Outer half of the housing for a toy bulldozer's left gearmotor and wheels, 50,000 a year. Datum: drive axis, at the inner half's joint; distances run outward.

- Inner half: rim 131.3 forward, 22.1 back, 28 up, 14.6 down; 5.4 posts, 0.8 proud, at 106.1, 68.1 and -17.4 forward; 6, 8 and 2 up.
- Gearmotor: its lid ends at 9.3. Its 5.4 boss reaches 11.5, at 11.7 forward, 8.2 up.
- Drive shaft: a 12 mm collar from 9.5 to 11 must be trapped; beyond it, 10 across, tapering to 9.8 at 21.5.
- Idler axis: 122.2 forward, same height. Its wheel is bored 14.8 from 13.5 to 21.5, then 8.2 to 28.2. It turns freely and stays on.
- Driven wheel: same hub, turning with the shaft.
- Tracks start at 12.7, centred at 26.

A fall puts 250 N on the idler at the track's centre. The gearmotor comes out this side.

A fall on the idler sets the shape. Its axle is moulded in one with the shell, in ABS. The stub is 14.6 across at its root and steps to 8, to fill both hub bores. It is hollow, about 11 inside, with two crossed 1.3 mm braces, because a solid root would sink. At the root, 250 N x 13.2 mm / 207 mm3 gives 16 MPa; at the step, 250 x 4.65 / 50 gives 23 MPa. A 1.5 mm radius eases the root.

The stub ends 0.2 beyond the hub, so a flanged screw seats on the stub and leaves the wheel free.

A nose, 14.2 across, carries the shaft in a greased bore and stands clear inside the driven hub. A recess behind it traps the collar.

The shell's face is 11 out, 1.7 short of the track, with 1.6 mm walls. Three screws enter from outside, in sunk wells, so this half comes off and frees the gearmotor.

The part in CadQuery (millimetres):

```python
"""Left housing outside.

The origin is the vehicle's: on the floor, midway between its sides and its axles. x points outward, y back and z up.
The brief's datum, the drive axis at the joint, lies at (39, 61.1, 31)."""

import math
import cadquery as cq

WALL, INSIDE_R = 1.6, 0.6
DRAFT = 1
FINE_DRAFT = 0.5
PLAY = 0.2
SHORT = 8
PILOT, CLEAR, BOSS, WELL = 2.1, 2.9, 5.4, 5.7  # pilot hole, through hole, boss, room for a head
WELL_OUT = 8.5
NEST = 0.8  # how far a boss enters the piece that it locates
WHEEL_R = 27
WHEEL_X = 63.75
WHEEL_BACK = -11.25
TRACK_CROWN = 4
TRACK_NEUTRAL = 1.3
LUGS = 19
RIBS = 4
PITCH_R = WHEEL_R + TRACK_NEUTRAL  # the track keeps its length on this line as it bends
LUG_PITCH = math.pi * PITCH_R / RIBS  # as fitted: two lugs to a rib
WHEELBASE = LUGS * LUG_PITCH / 2 - math.pi * PITCH_R
AXLE_Y, AXLE_Z = WHEELBASE / 2, WHEEL_R + TRACK_CROWN
ROOT_D = 14.6
JOURNAL = 8
HUB_Z = (WHEEL_BACK, -3.2, 3.5)  # inner end, step, outer end
JOURNAL_TAPER = 0.01  # of the radius along the axle, on stub, drive shaft and hubs alike
CENTRES = (14.3, 13.25, 13.25, 13.25)
TRAIN_ANGLES = (145, 161, 180, 167)
TRAIN = [(AXLE_Y, AXLE_Z)]
for centres, angle in zip(CENTRES, TRAIN_ANGLES):
    TRAIN.append((TRAIN[-1][0] + centres * math.cos(math.radians(angle)), TRAIN[-1][1] + centres * math.sin(math.radians(angle))))
PIN_BOSS = 5.4
POD_X = (31.2, 39, 50)  # inner face, seam, outer face
POD = [(-70.2, 22, 9), (-52, 22, 8), (-44, 28.4, 8), (37.9, 28.4, 4), (55.6, 16.4, 14), (83.2, 16.4, 14), (83.2, 59, 23), (-64, 59, 3), (-70.2, 53, 3)]
POD_SCREWS, POD_RIBS = [(-45, 37), (-7, 39), (78.5, 33)], (-33, -20)
NOSE_D, NOSE_X, BEARING_D, COLLAR_D, COLLAR_X = 14.2, WHEEL_X + HUB_Z[1] - PLAY, 10, 12, (48.5, 50)


def outline(workplane, corners):
    """A closed profile through corners (u, v) or (u, v, radius)."""
    spots = [cq.Vector(c[0], c[1]) for c in corners]
    for k, corner in enumerate(corners):
        at, radius = spots[k], corner[2] if len(corner) > 2 else 0
        start = at
        if radius:
            back, on = (spots[k - 1] - at).normalized(), (spots[(k + 1) % len(spots)] - at).normalized()
            half = back.getAngle(on) / 2
            reach = radius / math.tan(half)
            start, end = at + back * reach, at + on * reach
            middle = at + (back + on).normalized() * (radius / math.sin(half) - radius)
        workplane = workplane.lineTo(start.x, start.y) if k else workplane.moveTo(start.x, start.y)
        if radius:
            workplane = workplane.threePointArc((middle.x, middle.y), (end.x, end.y))
    return workplane.close()


def inset(corners, by):
    """The same corners, moved inward."""
    spots, moved = [cq.Vector(c[0], c[1]) for c in corners], []
    for k, (u, v, radius) in enumerate(corners):
        before, after = (spots[k] - spots[k - 1]).normalized(), (spots[(k + 1) % len(spots)] - spots[k]).normalized()
        share = by / (1 + before.dot(after))
        moved.append((u - (before.y + after.y) * share, v + (before.x + after.x) * share, radius - math.copysign(by, before.cross(after).z)))
    return moved


def slope(degrees):
    return math.tan(math.radians(degrees))


def side(x):
    """The workplane across the vehicle's x axis, with y and z as its axes."""
    return cq.Workplane("YZ", origin=(x, 0, 0))


def posts(spots, diameter, start, end, draft=0):
    """Round bosses or holes of this diameter at start, narrowing by the draft toward end."""
    return side(start).pushPoints(spots).circle(diameter / 2).extrude(end - start, taper=draft)


def turned(spot, corners):
    """A revolve of corners (radius, x) about the line along x through a spot (y, z)."""
    return outline(cq.Workplane("YX", origin=(0, *spot)), corners).revolve(360, (0, 0, 0), (0, 1, 0))


_, seam, face = POD_X
idler, drive, wall = (-AXLE_Y, AXLE_Z), TRAIN[0], face - WALL
start, stub_end = WHEEL_X + HUB_Z[0] - 0.7, WHEEL_X + HUB_Z[2] + PLAY
root, tip = ROOT_D / 2 - JOURNAL_TAPER * (NOSE_X - start), JOURNAL / 2 - JOURNAL_TAPER * (stub_end - NOSE_X)

# a tray from the housings' seam to the outer face
room = outline(side(seam), inset(POD, WALL)).extrude(wall - seam, taper=DRAFT).faces(">X").edges().fillet(INSIDE_R)
housing = outline(side(seam), POD).extrude(face - seam, taper=DRAFT).faces(">X").edges().fillet(1.5).cut(room)

# the idler's stub
stub = turned(idler, [
    (0, wall), (ROOT_D / 2 + 1.4, wall), (ROOT_D / 2 + 1.3, face), (ROOT_D / 2, start, 1.5), (root, NOSE_X - 0.4), (root - 0.4, NOSE_X),
    (JOURNAL / 2, NOSE_X, 0.8), (tip, stub_end - 0.4), (tip - 0.4, stub_end), (0, stub_end),
])
housing = housing.union(stub).cut(posts([idler], ROOT_D - 3.6, wall, NOSE_X - 2.7, DRAFT))

# braces inside the stub and behind it
inside = outline(side(face - 7), inset(POD, WALL / 2)).extrude(6).union(posts([idler], ROOT_D - 2, face - 1, NOSE_X - 2))
brace_plane = cq.Workplane("ZY", origin=(NOSE_X - 2, 0, 0))
brace_length = NOSE_X - 2 - (face - 7)
upright = brace_plane.center(40.5, -AXLE_Y).rect(35, 1.3).extrude(brace_length, taper=FINE_DRAFT)
level = brace_plane.center(AXLE_Z, -57.5).rect(1.3, 23).extrude(brace_length, taper=FINE_DRAFT)
housing = housing.union(upright.intersect(inside)).union(level.intersect(inside))

# hole for a self-tapping screw, with a lead-in
depth = SHORT + 0.7
housing = housing.cut(turned(idler, [
    (0, stub_end), (PILOT / 2 + 0.35, stub_end), (PILOT / 2, stub_end - 0.5),
    (PILOT / 2 - depth * slope(FINE_DRAFT), stub_end - depth), (0, stub_end - depth),
]))

# the drive's bearing
nose = turned(drive, [(0, face), (NOSE_D / 2 + 1.9, face), (NOSE_D / 2, start + 0.4, 1.5), (NOSE_D / 2 - 0.1, NOSE_X - 0.1), (0, NOSE_X - 0.1)])
housing = (
    housing.union(nose)
    .cut(posts([drive], COLLAR_D + 0.4, wall, COLLAR_X[1] + 0.1))
    .cut(posts([drive], BEARING_D + 0.15, face, NOSE_X, math.degrees(JOURNAL_TAPER)))
    .cut(posts(TRAIN[1:2], PIN_BOSS + 0.15, wall, face))
)

# screwed from outside, so that the gearmotor comes out with the chassis closed
housing = (
    housing.union(posts(POD_SCREWS, WELL_OUT, seam, face - 1.5, -DRAFT))
    .cut(posts(POD_SCREWS, WELL, seam + NEST + WALL, face, -DRAFT))
    .cut(posts(POD_SCREWS, BOSS + 0.15, seam, seam + NEST))
    .cut(posts(POD_SCREWS, CLEAR, seam, face))
)

# ribs
ribs = (
    cq.Workplane("ZY", origin=(face - 1, 0, 0))
    .pushPoints([(43.7, y) for y in POD_RIBS])
    .rect(28.4, 1.1)
    .extrude(4, taper=FINE_DRAFT)
)
result = housing.union(ribs)
```
